Design the rear half of a toy robot's left shoulder and upper arm, which a child turns by hand and which must stay where it is left, against about 75 mN·m of friction; 100,000 are needed a year. Take the shoulder axis at the torso's outer face as datum, x outward and y up: the torso wall behind that face is 2.9 mm thick with an 11.3 mm bore, and a rubber ring of 11 x 1.5 mm against its inner side has to be squeezed to 1.2 mm. The front half meets this one on the plane of the axis, with a 4.2 mm spigot, 1 mm long, and the pilot for a 2.2 x 9.5 mm screw at (9.1, -4), while the forearm grips the upper arm in a 14.1 mm bore as far as 3.6 mm past the elbow at (19.7, -22), pointing 60° below horizontal, and sends a post up to 7.4 mm across through it at (23.4, -28.5).

The joint needs a peg with a flange wider than its bore. Splitting the shoulder through the axis turns that into two half-shapes with no undercut, so a two-plate mould makes it in ABS, coloured in the plastic.

The half peg is 11 mm across, 0.3 mm under the bore. Its 15 mm flange starts 4.1 mm from the face: 2.9 mm of wall plus 1.2 mm of squeezed ring. A 3.4 mm bore cores the peg and still leaves 3.8 mm of wall for a child's twist.

The upper arm is a 14 mm tube with 1.5 mm walls. It ends 13 mm past the elbow, and a 7.6 mm hole lets the forearm's post through, which pins it. The screw enters from behind, where it shows least. Its head seats 3 mm from the seam, so 6.5 mm of screw reaches past the seam, and with the 1 mm spigot 7.5 mm of it lies in the front half.

The model, in FreeCAD:

```python
"""Left shoulder back. X runs outward from the robot's middle, so the torso's outer face lies at x = 40.5; Y runs up from the shoulder axis, and Z to the front from the seam."""

import math
import FreeCAD as App
import Part
from FreeCAD import Vector

WALL = 1.5
DRAFT = 1.5
RIB_DRAFT = 0.6
CLEAR_D, HEAD_BORE = 2.6, 4.8
BOSS_D, TUBE_D, SPIGOT, SCREW_SEAT = 4.4, 7.2, 1, 3  # a boss's tip enters the other half's tube


def polar(radius, angle, centre=(0, 0)):
    return centre[0] + radius * math.cos(math.radians(angle)), centre[1] + radius * math.sin(math.radians(angle))


SHOULDER = dict(outline=[(41, -17.2, 1.5), (45, -18.6, 2), (59.5, -10, 3), (61.5, -1, 4), (53, 15.6, 4), (46, 17.4, 4), (41, 11.5, 4)], crown=(43.5, 50, -12, 5),
                depth=13, full=0.72)
PAULDRON = dict(outline=[(57.6, -10.8, 2), (62.4, -8.4, 2), (64.6, -1.4, 3), (61.6, 7.6, 6), (54.6, 17.6, 6), (48.2, 23.6, 1.2), (46.6, 20.6, 1), (50.5, 11, 4),
                         (53.5, 0, 4)],
                crown=[(56.6, -6), (57.8, -5.4), (58.4, -1), (57, 6), (52.6, 15), (48.6, 21), (48, 20.2), (52, 11.2), (55, 0.4)], depth=11.6, tilt=(0, -0.2), full=0.68)
SHOULDER_HOLLOW = dict(outline=[(52, -8.6, 2), (62.2, -8, 2), (64.2, -1.4, 3), (61.2, 7.4, 5), (54.4, 17, 2), (50, 12, 2)], crown=(53, 56.6, -4, 5), depth=10.4,
                       tilt=(0, -0.2), full=0.6)
SHOULDER_DIAMOND = [(51.2, -2.4, 0.3), (53, 2.6, 0.3), (50.4, 10, 0.3), (48.2, 6.6, 0.3)]
ELBOW_AT, UPPER_ARM_D, UPPER_ARM_ANGLE = (60.2, -22), 14, -60
CUFF_D, CUFF = 16, (-6.5, -2)  # along the upper arm
JOINT_D, JOINT_FLANGE_D, JOINT_FLANGE_T, JOINT_WALL = 11, 15, 2.2, 2.9
SHOULDER_BORE = 3.4
RING_GAP = 1.2
SHOULDER_SEAT = 40.5
SHOULDER_SCREWS = ((49.6, -4),)
ELBOW_PIN, UPPER_ARM_END = 7.5, 13


def inset(outline, by):
    """The outline with every side moved inward."""
    moved = []
    for a, b, c in zip(outline[-1:] + outline[:-1], outline, outline[1:] + outline[:1]):
        u, v = (Vector(p[1] - q[1], q[0] - p[0], 0).normalize() for p, q in ((a, b), (b, c)))
        step = (u + v) * (by / (1 + u.dot(v)))
        moved.append((b[0] + step.x, b[1] + step.y, *b[2:]))
    return moved


def lofted(outline, rings):
    """A solid through rings of corners. Two rings are ruled; four make a cubic from the first to the last."""
    count, cuts = len(outline), []
    radii = [p[2] for p in outline]
    for i in range(count):
        j = (i + 1) % count
        length = math.hypot(outline[j][0] - outline[i][0], outline[j][1] - outline[i][1])
        taken = radii[i] + radii[j]
        if taken > length - 0.3:
            cuts.append((radii[i] / taken, radii[i] / taken))
        else:
            cuts.append((radii[i] / length, 1 - radii[j] / length))

    def curves(ring):
        def along(i, t):
            return ring[i] + (ring[(i + 1) % count] - ring[i]) * t

        for i in range(count):
            yield [along(i - 1, cuts[i - 1][1]), ring[i], along(i, cuts[i][0])]
            if cuts[i][0] < cuts[i][1]:
                yield [along(i, cuts[i][0]), along(i, cuts[i][1])]

    def patch(net):
        if len(net) == len(net[0]) == 2:
            (a, b), (d, c) = net
            return Part.Face(Part.makePolygon([a, b, c, d, a]))
        surface = Part.BezierSurface()
        surface.increase(len(net) - 1, len(net[0]) - 1)
        for u, row in enumerate(net, 1):
            for v, pole in enumerate(row, 1):
                surface.setPole(u, v, pole)
        return surface.toShape()

    def edge(points):
        if len(points) == 2:
            return Part.makeLine(*points)
        curve = Part.BezierCurve()
        curve.setPoles(points)
        return curve.toShape()

    nets = [list(curves(ring)) for ring in rings]
    sides = [patch([net[i] for net in nets]) for i in range(len(nets[0]))]
    lids = [Part.Face(Part.Wire([edge(c) for c in net])) for net in (nets[0], nets[-1])]
    skin = Part.Compound(sides + lids)
    skin.sewShape()
    solid = Part.makeSolid(skin.Shells[0])
    if solid.Volume < 0:
        solid.reverse()
    return solid


def level(outline, z):
    return [Vector(p[0], p[1], z) for p in outline]


def slab(outline, z0, z1, draft=DRAFT):
    """A prism with the outline at z0, which narrows toward z1 (or widens, with a negative draft)."""
    return lofted(outline, [level(outline, z0), level(inset(outline, abs(z1 - z0) * math.tan(math.radians(draft))), z1)])


def cushion(form, wall=0):
    """A form, or with a wall the room in it. It starts a little before the parting and swells to the back."""
    (tx, ty), full, crown, lean = form.get("tilt", (0, 0)), form["full"], form["crown"], math.tan(math.radians(DRAFT))
    foot = -1 - wall / 2
    base = inset(form["outline"], wall + foot * lean)
    if isinstance(crown, list):
        top = inset(crown, wall * 0.4)
    else:
        top = [[], []]
        for k in (0, 1):
            low, high = min(p[k] for p in base), max(p[k] for p in base)
            a, b = crown[2 * k: 2 * k + 2]
            less = min(wall, (b - a) / 2 - 0.8)
            top[k] = [a + less + (p[k] - low) * (b - a - 2 * less) / (high - low) for p in base]
        top = list(zip(*top))
    cx, cy = (sum(p[k] for p in top) / len(top) for k in (0, 1))

    def height(p):
        return form["depth"] - wall + tx * (p[0] - cx) + ty * (p[1] - cy)

    first = inset(base, full * (form["depth"] - wall - foot) * lean)
    second = [(t[0] + (p[0] - t[0]) * full, t[1] + (p[1] - t[1]) * full) for p, t in zip(first, top)]
    rings = [level(base, foot),
             [Vector(p[0], p[1], foot + (height(q) - foot) * full) for p, q in zip(first, second)],
             [Vector(q[0], q[1], height(q)) for q in second],
             [Vector(p[0], p[1], height(p)) for p in top]]
    return lofted(form["outline"], [[Vector(v.x, v.y, -v.z) for v in ring] for ring in rings])


def pin(at, z0, z1, d, draft=RIB_DRAFT):
    """A round pin along Z, d across at z0, which narrows toward z1 (or widens, with a negative draft)."""
    length, base, along = abs(z1 - z0), Vector(at[0], at[1], z0), Vector(0, 0, 1 if z1 > z0 else -1)
    if not draft:
        return Part.makeCylinder(d / 2, length, base, along)
    return Part.makeCone(d / 2, d / 2 - length * math.tan(math.radians(draft)), length, base, along)


def turned(profile, at=(0, 0, 0), along=(0, 0, 1)):
    """A body of revolution through (diameter, station) points; its seam lies on the diagonal, clear of any parting."""
    axis = Vector(*along).normalize()
    out = axis.cross(Vector(0.8, -0.3, 0.5)).normalize()
    points = [(0, profile[0][1]), *profile, (0, profile[-1][1]), (0, profile[0][1])]
    section = Part.Face(Part.makePolygon([Vector(*at) + out * (d / 2) + axis * s for d, s in points]))
    return section.revolve(Vector(*at), axis, 360)


def behind():
    """All that lies behind the half's parting."""
    return Part.makeBox(600, 600, 60, Vector(-300, -300, 0))


def tubes(screws):
    return [pin(s, 4, -40, TUBE_D - 0.1, -RIB_DRAFT) for s in screws]


def screw_way(at, seat=SCREW_SEAT):
    """The socket for a boss's tip, the screw's clear hole, and the well for its head."""
    mouth = [(BOSS_D - 0.04, -1), (BOSS_D - 0.08, SPIGOT), (CLEAR_D, SPIGOT)]
    return turned([*mouth, (CLEAR_D, seat), (HEAD_BORE, seat), (HEAD_BORE + 1.1, seat + 38)], (*at, 0), (0, 0, -1))


def joint_peg(face, along):
    """A peg from the face of head or shoulder through the torso's wall, with the flange that the O-ring lies on."""
    under = JOINT_WALL + RING_GAP
    profile = [(JOINT_FLANGE_D - 0.4, -1.6), (JOINT_FLANGE_D, -0.1), (JOINT_D, 0), (JOINT_D, under - 0.03), (JOINT_FLANGE_D, under + 0.03),
               (JOINT_FLANGE_D, under + JOINT_FLANGE_T - 0.1), (JOINT_D - 3, under + JOINT_FLANGE_T)]
    return turned(profile, face, along)


SHOULDER_FACE, INWARD = (SHOULDER_SEAT + 0.02, 0, 0), (-1, 0, 0)


def upper_arm(profile):
    """A round body along the upper arm, measured from the elbow toward the hand."""
    return turned(profile, (*ELBOW_AT, 0), (*polar(1, UPPER_ARM_ANGLE), 0))


def shoulder_room(wall):
    arm = upper_arm([(UPPER_ARM_D - 2 * wall, -16), (UPPER_ARM_D - 2 * wall, 80)])
    return cushion(SHOULDER, wall).fuse(cushion(SHOULDER_HOLLOW, wall)).fuse(arm)


def shoulder_bore():
    return turned([(SHOULDER_BORE, -3.6), (SHOULDER_BORE, 12)], SHOULDER_FACE, INWARD)


def elbow_hole():
    """The forearm's upper boss pins the upper arm."""
    return pin(polar(ELBOW_PIN, UPPER_ARM_ANGLE, ELBOW_AT), -12, 1, TUBE_D + 0.4, 0)


def make_left_shoulder_back():
    room = shoulder_room(WALL).cut(tubes(SHOULDER_SCREWS))

    shoulder = cushion(SHOULDER)
    shoulder = shoulder.cut(slab(SHOULDER_DIAMOND, -6, -20, -0.7).cut(cushion(SHOULDER, 0.5)))
    shoulder = shoulder.fuse(cushion(PAULDRON))
    shoulder = shoulder.fuse(upper_arm([(UPPER_ARM_D, -17), (UPPER_ARM_D, UPPER_ARM_END - 0.4), (UPPER_ARM_D - 4, UPPER_ARM_END)]))
    shoulder = shoulder.fuse(upper_arm([(UPPER_ARM_D - 1, CUFF[0] - 0.6), (CUFF_D, CUFF[0]), (CUFF_D, CUFF[1] - 0.3), (UPPER_ARM_D - 1, CUFF[1])]))
    shoulder = shoulder.fuse(joint_peg(SHOULDER_FACE, INWARD))
    shoulder = shoulder.cut(room)
    shoulder = shoulder.cut(behind())
    shoulder = shoulder.cut([*[screw_way(s) for s in SHOULDER_SCREWS], shoulder_bore(), elbow_hole()])
    return shoulder.removeSplitter()


result = make_left_shoulder_back()
Part.show(result)
```
